- Holds an ultrasonic sensor that looks straight down for the edge of a solar panel. Each robot has one near each corner, and all four should be the same part.
- Mounting: a vertical face with two M4-size screws, 20 mm apart and level. They are 130 mm above the glass at the front and 114 mm at the rear.
- Sensor: M18 x 1 thread, 56 mm long, 40 g, with two nuts 24 mm across flats and 4 mm thick. Its thread runs from the lower end to 40 mm up, and its cable leaves sideways near the top.
- The sensor's face must be at least 30 mm above the glass.
- The mounting screws must stay within reach with the sensor fitted.
- Spray, dust, vibration and the odd knock.
- 800 a year.

One right-angle bend turns a vertical mounting face into a level shelf for the sensor, so I use laser-cut 5052 with a single fold. The sensor weighs only 40 g; 3 mm sheet is there for knocks.

The shelf's underside is 44 mm below the screws. With 24 mm of sensor beneath it, the face is 62 mm above the glass at the front and 46 mm at the rear, so one bracket suits both. The sensor's top ends 12 mm below the screws' centres, which leaves them open to a driver.

The 18.3 mm hole is 26 mm out from the mounting face. A 24 mm nut is almost 28 mm across its corners, so it turns clear of the upright and the bend.

A width of 36 mm leaves about 9 mm of metal on each side of the hole. The shelf's outer corners are rounded to 8 mm, and the edges are tumbled.

The part in CadQuery (millimetres):

```python
"""Sensor bracket. The origin lies between its screws; the foot reaches toward +y"""

import cadquery as cq

CLEAR = {3: 3.4, 4: 4.5, 5: 5.5, 6: 6.6, 8: 9}
SIDES = (-1, 1)
BRACKET_W, BRACKET_SCREW, BRACKET_DROP, BRACKET_REACH, BRACKET_T = 36, 10, 44, 26, 3
SENSOR_D = 18

t = BRACKET_T
bracket = (
    cq.Workplane("YZ")
    .polyline([
        (0, 8),
        (0, -BRACKET_DROP),
        (BRACKET_REACH + 16, -BRACKET_DROP),
        (BRACKET_REACH + 16, t - BRACKET_DROP),
        (t, t - BRACKET_DROP),
        (t, 8),
    ])
    .close()
    .extrude(BRACKET_W / 2, both=True)
)
bracket = bracket.edges(cq.selectors.NearestToPointSelector((0, t, t - BRACKET_DROP))).fillet(t)
bracket = bracket.edges("|X and <Y and <Z").fillet(2 * t)
bracket = bracket.edges("|Z and >Y").fillet(8)
bracket = bracket.edges("|Y and >Z").fillet(3)

screw_holes = (
    cq.Workplane("XZ")
    .pushPoints([(s * BRACKET_SCREW, 0) for s in SIDES])
    .circle(CLEAR[4] / 2)
    .extrude(-t)
)
sensor_hole = (
    cq.Workplane("XY", origin=(0, BRACKET_REACH, -BRACKET_DROP))
    .circle((SENSOR_D + 0.3) / 2)
    .extrude(t)
)

result = bracket.cut(screw_holes).cut(sensor_hole)
```
